- A removable clamping collar, 62 mm outside, sits on the end of a 56 mm boom tube with a 1.5 mm wall.
- Datum: the tube's end. The collar covers the last 20 mm.
- When the boom is pushed together hard, the collar is driven further on to the tube. Provide a shoulder at 20 mm for its end face, so that the thin tube end doesn't take the blow alone.
- The shoulder must be square to the tube within 0.3 mm across its face.
- It must not stand out beyond the collar, because hands and a cable slide along here.
- Load: 300 N along the tube.
- The tube must not be drilled here; another tube slides inside it.
- Outdoors, in plain view. 100 are needed each year.

With no holes allowed, the shoulder is a ring bonded round the tube. It is turned from aluminium tube and anodised, since it is seen and gets wet.

The outside is 61 mm, half a millimetre a side inside the collar's edge. The bore is 56.2 mm, with 0.2 mm for glue. That leaves a 2.4 mm wall, and the collar lands on its end face.

Squareness sets the length. With 0.2 mm of play a ring 20 mm long could set askew by 0.2 / 20 x 61 = 0.6 mm across its face. At 50 mm it is 0.24 mm, within the limit, and no jig is needed while the glue cures.

The bond is then far stronger than the load asks: 300 N over pi x 56 x 50 = 8,800 mm² is 0.03 MPa. Edges have 0.5 mm chamfers, which keep a sliding hand or cable from catching.

The model, in OpenSCAD:

```openscad
// Front ferrule. z = 0 is the face that the collar lands on, 20 mm from the tube's end; z runs away from that end.

$fn = 192;

BOND = 0.2;
LEAD_IN = 0.5;
FRONT_TUBE = [56, 1.5];
FRONT_FERRULE = [61, 50];

module ring(bore, d, length, edge = LEAD_IN) {
    rotate_extrude()
        polygon([
            [bore / 2 + edge, 0],
            [d / 2 - edge, 0],
            [d / 2, edge],
            [d / 2, length - edge],
            [d / 2 - edge, length],
            [bore / 2 + edge, length],
            [bore / 2, length - edge],
            [bore / 2, edge]
        ]);
}

ring(FRONT_TUBE[0] + BOND, FRONT_FERRULE[0], FRONT_FERRULE[1]);
```
